- Hides and protects two upright rinse pipes on the outside of a tank.
- Datum: the tank's wall, the line midway between two columns of bosses on it, and the rim of a lower basin.
- The pipes are 32 mm across and centred 60 mm out from the wall, one 37 mm to the left of the datum line and one 38 mm to the right. Their lower ends, 88 mm below the rim, must stay free for a hose. They enter the wall 1,083 mm above the rim.
- Eight blind M5 bosses stand 2 mm out from the wall, 83.5 mm to each side, at 80, 633, 1,187 and 1,740 mm above the rim.
- The tank's top is 1,825 mm above the rim.
- Knocks from trolleys; splashes.
- Quantity: 60 a year.

The cover only has to keep its shape over almost two metres, and folds do that for thin sheet. It is 2 mm DC01, laser cut and bent four times into a channel with two lips, then powder coated against splashes.

The channel is 137 mm wide outside. That leaves about 13 mm beside each pipe, so a pipe welded slightly off line still fits. It is 98 mm deep and stands on the 2 mm bosses, so a dent of 20 mm would not reach a pipe. The lips are 24 mm wide and carry eight 5.5 mm holes, each 9 mm from the edge.

It is 1,820 mm long, from the basin's rim to 5 mm under the tank's top. Both ends are open. The pipes come out below for the hose, and water drains away behind the lips.

The model, in build123d:

```python
"""Pipe cover.

Seen from outside, x runs to the right, y up and z out from the tank. The origin lies on the datum line,
910 mm above the basin's rim and 2 mm out from the wall, where the lips meet the bosses.
"""

import math
from build123d import *

CLEAR = {3: 3.4, 4: 4.5, 5: 5.5, 6: 6.6, 8: 9, 10: 11, 12: 13.5, 16: 17.5}
SKIN = 2  # thickness of the sheet
BASIN_H = 317
TOWER_H = 2142
PIPE_COVER = (137, 98)
PIPE_LIP = 24
CUT = Mode.SUBTRACT
HERE = (Location(),)
EAST = (1, 0, 0)
BACK = (0, 1, 0)
FRONT = (0, -1, 0)


def facing(origin, z, x=None):
    """A place at origin whose z axis points along z."""
    return Location(Plane(origin, x_dir=x or (BACK if abs(z[0]) > 0.5 else EAST), z_dir=z))


def grid(xs, ys, z=0, on=Location()):
    return [on * Pos(x, y, z) for x in xs for y in ys]


def both(half, middle=0):
    return (middle - half, middle + half)


def spread(first, last, count):
    return [first + k * (last - first) / (count - 1) for k in range(count)]


def boss(d, z0, z1, at=HERE, mode=Mode.ADD):
    with Locations(*[place * Pos(0, 0, (z0 + z1) / 2) for place in at]):
        Cylinder(d / 2, abs(z1 - z0), mode=mode)


def hole(d, z0, z1, at=HERE):
    boss(d, z0, z1, at, CUT)


def rounded_path(points, closed=False):
    """Lines through points (x, y); a third number rounds the corner."""
    corners = [Vector(p[0], p[1]) for p in points]
    edges, ends = [], []
    for k, (corner, p) in enumerate(zip(corners, points)):
        if len(p) > 2 and p[2]:
            a, b = ((other - corner).normalized() for other in (corners[k - 1], corners[(k + 1) % len(corners)]))
            half = math.radians(a.get_angle(b)) / 2
            start, end = (corner + way * (p[2] / math.tan(half)) for way in (a, b))
            edges.append(Edge.make_three_point_arc(start, corner + (a + b).normalized() * (p[2] / math.sin(half) - p[2]), end))
            ends.append((start, end))
        else:
            ends.append((corner, corner))
    pairs = zip(ends, ends[1:] + ends[:1] if closed else ends[1:])
    return edges + [Edge.make_line(a[1], b[0]) for a, b in pairs if (a[1] - b[0]).length > 1e-6]


def outline(*points):
    return Face(Wire(rounded_path(points, closed=True)))


def slab(face, z0, z1, at=HERE, mode=Mode.ADD):
    """Extrudes a face from z0 to z1."""
    for place in at:
        extrude(face.moved(place * Pos(0, 0, z0)), z1 - z0, dir=Plane(place).z_dir, mode=mode)


def section_of(path, t):
    """A folded section: the metal lies left of the path; a third number is a bend's inside radius."""
    corners = [Vector(p[0], p[1]) for p in path]
    lefts = [Vector(a.Y - b.Y, b.X - a.X).normalized() for a, b in zip(corners, corners[1:])]
    near, far = [], []
    for k, (corner, p) in enumerate(zip(corners, path)):
        a, b = lefts[max(k - 1, 0)], lefts[min(k, len(lefts) - 1)]
        r, bend = p[2] if len(p) > 2 else t, a.cross(b).Z
        other = corner + (a + b) * (t / (1 + a.dot(b)))
        near.append((corner.X, corner.Y, (r + t * (bend > 0)) * (abs(bend) > 1e-9)))
        far.append((other.X, other.Y, (r + t * (bend < 0)) * (abs(bend) > 1e-9)))
    return outline(*near, *far[::-1])


def fold(path, t, z0, z1, at=HERE):
    slab(section_of(path, t), z0, z1, at)


ALONG_Y = (facing((0, 0, 0), FRONT, EAST),)  # sketches in (x, z)
PIPE_COVER_H = TOWER_H - BASIN_H - 5
PIPE_COVER_SCREWS = (both(PIPE_COVER[0] / 2 + PIPE_LIP - 9), spread(80 - PIPE_COVER_H / 2, PIPE_COVER_H / 2 - 80, 4))

x, deep = PIPE_COVER[0] / 2, PIPE_COVER[1]
with BuildPart() as cover:
    fold([(x + PIPE_LIP, SKIN), (x, SKIN), (x, deep), (-x, deep), (-x, SKIN), (-x - PIPE_LIP, SKIN)], SKIN, *both(PIPE_COVER_H / 2), ALONG_Y)
    hole(CLEAR[5], 0, SKIN, grid(*PIPE_COVER_SCREWS))

result = cover.part
```
